A floating drone has a round service opening in its belly, 208.6 mm across, in a 2 mm ASA skin. Please design the frame that edges it, for the cover to seal on and screw to.

Datum is the outer face of the skin, on the opening's centre. The skin is flat out to 110 mm radius, then rises inward at about 11°. The cover is a 2 mm aluminium disc of 208 mm, flush against the datum face, with twelve 3.6 mm holes on a 198 mm circle, the first at 15°. Its electronics reach 72 mm from the centre at the legs' angles, 86 mm midway between.

Four legs of the internal frame, 6 mm across with M3 threads, end 10 mm inside the datum at 80 mm radius, at 0, 90, 180 and 270°. They tie frame and belly together.

The cover carries 2 kg and comes off for service. It lies under water. Forty a year.

Water must not find a way past the cover, its screws or the joint with the skin. I mill the ring from ASA plate, because it cements to an ASA skin and expands with it. Seal face, groove and outlines are cut in one set-up, so they run true.

A flange of 230 mm laps the inside of the skin, with 0.12 mm for cement on the flat. Its own slope of 11.5° starts at 109 mm radius, a little before the skin's, so the gap there is 0.3 to 0.4 mm: use a cement that fills it, such as a two-part methacrylate. The groove is 4 mm wide and 2.35 mm deep, for a 180 x 3 mm O-ring squeezed by 22%.

The twelve screws stand outside the O-ring, in threaded inserts. Their holes are 7.5 mm deep in a rib 10 mm deep, so they are blind and can't leak inward.

Four lugs, 11 mm wide, reach in to the legs. Their screw heads sink into recesses 8 mm across and 3 mm deep, clear of the cover. The lugs end 74.5 mm from the centre; between them the bore is 175 mm.

The part in build123d (millimetres):

```python
"""Belly ring. Cemented into the belly, and drawn belly up: Z points out of the hull, and the datum face lies at Z = 60. The cover's screws go into blind inserts outside the O-ring."""

import math
from build123d import *

M3_CLEAR = 3.4
GLUE = 0.12
HULL_WALL = 2
BELLY_Z = 60
BELLY_RING, BELLY_RING_T, BELLY_FLANGE, BELLY_SLOPE = (175, 208), 5, (218, 230), 11.5  # the flange is flat, then slopes with the hull
BELLY_SEAL = 180
BELLY_GROOVE = (4, 2.35)
BELLY_SCREWS, BELLY_SCREW_R, BELLY_RIB_BORE, BELLY_RIB_H, BELLY_INSERT = 12, 99, 188, 10, (4, 6)
BELLY_SCREW_START = 180 / BELLY_SCREWS  # 15 degrees, as the cover's first hole
LEG_R = 80
LUG_W = 11
LUG_BLEND = 5
LUG_RECESS = (8, 3)
HANG = (Align.CENTER, Align.CENTER, Align.MAX)


def belly_opening(d):
    """A bore of that size, less the four lugs that carry the frame's legs."""
    with BuildSketch() as opening:
        Circle(d / 2)
        with PolarLocations(BELLY_SCREW_R, 4):
            SlotCenterToCenter(2 * (BELLY_SCREW_R - LEG_R), LUG_W, mode=Mode.SUBTRACT)
        fillet([v for v in opening.vertices() if abs(Vector(v).length - d / 2) < 0.01], LUG_BLEND)
    return opening.sketch


outside, (flat, edge) = BELLY_RING[1] / 2, (d / 2 for d in BELLY_FLANGE)
lap, back, rib = BELLY_Z - HULL_WALL - GLUE, BELLY_Z - BELLY_RING_T, BELLY_Z - BELLY_RIB_H
with BuildPart() as belly:
    with BuildSketch(Plane.XZ):
        Polygon((0, rib), (outside, rib), (outside, back), (edge, back), (edge, lap - (edge - flat) * math.tan(math.radians(BELLY_SLOPE))),
                (flat, lap), (outside, lap), (outside, BELLY_Z), (0, BELLY_Z), align=None)
    revolve()
    extrude(Plane.XY.offset(back) * belly_opening(BELLY_RING[0]), amount=BELLY_RING_T, mode=Mode.SUBTRACT)
    extrude(Plane.XY.offset(rib) * belly_opening(BELLY_RIB_BORE), amount=back - rib, mode=Mode.SUBTRACT)
    with BuildSketch(Plane.XY.offset(BELLY_Z)):
        Circle(BELLY_SEAL / 2 + BELLY_GROOVE[0])
        Circle(BELLY_SEAL / 2, mode=Mode.SUBTRACT)
    extrude(amount=-BELLY_GROOVE[1], mode=Mode.SUBTRACT)
    with Locations((0, 0, BELLY_Z)):
        with PolarLocations(BELLY_SCREW_R, BELLY_SCREWS, BELLY_SCREW_START):
            Cylinder(BELLY_INSERT[0] / 2, BELLY_INSERT[1] + 1.5, align=HANG, mode=Mode.SUBTRACT)
        with PolarLocations(LEG_R, 4):
            CounterBoreHole(M3_CLEAR / 2, LUG_RECESS[0] / 2, LUG_RECESS[1])

result = belly.part
```
